Each leg of a bench machine's welded cabinet is a 30 mm square steel tube with 1.5 mm walls and 3 mm outer corner radii, and needs an end that takes a levelling foot with an M10 stud on the tube's axis. The tube ends 30 mm above the bench; the foot's base and hexagon take 13 mm of that and its locknut 5 mm, which leaves at most 12 mm. On an uneven bench one leg may carry 1 kN, and 480 are needed a year.

The piece has to close the tube and hold an M10 thread under 1 kN. It is cut by laser from 10 mm S235, which welds to the leg without trouble, and then tapped through the middle.

Its outline repeats the tube's, 30 mm square with 3 mm corners, so nothing stands out beyond the leg once the weld is ground flush on the two outer faces, where the cabinet's panels lie from 1 mm above the joint.

Ten millimetres gives more than six turns of the 1.5 mm pitch. The shear over the thread's core is about 1,000 / (π x 8.5 x 10) = 4 MPa, so strength doesn't set the thickness. Height does: 10 mm leaves 2 mm to let the leg down on its foot, and 12 mm would leave none.

The part in build123d (millimetres):

```python
"""Foot plate."""

import math
from build123d import *

PITCH = {3: 0.5, 4: 0.7, 5: 0.8, 6: 1, 8: 1.25, 10: 1.5, 12: 1.5}
CORE = {3: 2.5, 4: 3.3, 5: 4.2, 6: 5, 8: 6.8, 10: 8.5, 12: 10.5}
DRILL_POINT = 140
TUBE = 30
TUBE_R = 3
FOOT_PLATE_T, FOOT_THREAD = 10, 10
EDGE_R = 1  # corner radius where no other is given
UP, DOWN, LEFT, RIGHT, FRONT, REAR = (Vector(v) for v in ((0, 0, 1), (0, 0, -1), (-1, 0, 0), (1, 0, 0), (0, -1, 0), (0, 1, 0)))
CUT = Mode.SUBTRACT


def mouths(points, out=UP):
    return Locations(*[Plane(origin=p, z_dir=out) for p in points])


def span(size):
    return -size / 2, size / 2


def turned(profile):
    """A half section of (radius, z) points, to revolve about Z."""
    return Face(Wire.make_polygon([(r, 0, z) for r, z in profile]))


def plate_outline(x, y, radius=EDGE_R):
    with BuildSketch() as outline:
        with Locations((sum(x) / 2, sum(y) / 2)):
            RectangleRounded(x[1] - x[0], y[1] - y[0], radius)
    return outline.sketch


def point_depth(d):
    return d / 2 / math.tan(math.radians(DRILL_POINT / 2))


def plain_holes(points, d, depth=None, out=UP):
    with mouths(points, out):
        Hole(d / 2, depth)


def blind_holes(points, profile, out):
    with BuildPart(mode=Mode.PRIVATE) as cutter:
        revolve(turned(profile), Axis.Z)
    return [Plane(origin=p, z_dir=out) * cutter.part for p in points]


def tapped_holes(points, size, depth=None, out=UP):
    """Through, or blind with the tap drill three pitches deeper."""
    if depth is None:
        return plain_holes(points, size, out=out)
    core, drilled = CORE[size] / 2, depth + 3 * PITCH[size]
    add(blind_holes(points, [(0, 0), (size / 2, 0), (size / 2, -depth), (core, -depth), (core, -drilled), (0, -drilled - point_depth(CORE[size]))], out), mode=CUT)


with BuildPart() as plate:
    extrude(plate_outline(span(TUBE), span(TUBE), TUBE_R), FOOT_PLATE_T)
    tapped_holes([(0, 0, FOOT_PLATE_T)], FOOT_THREAD)

result = plate.part
```
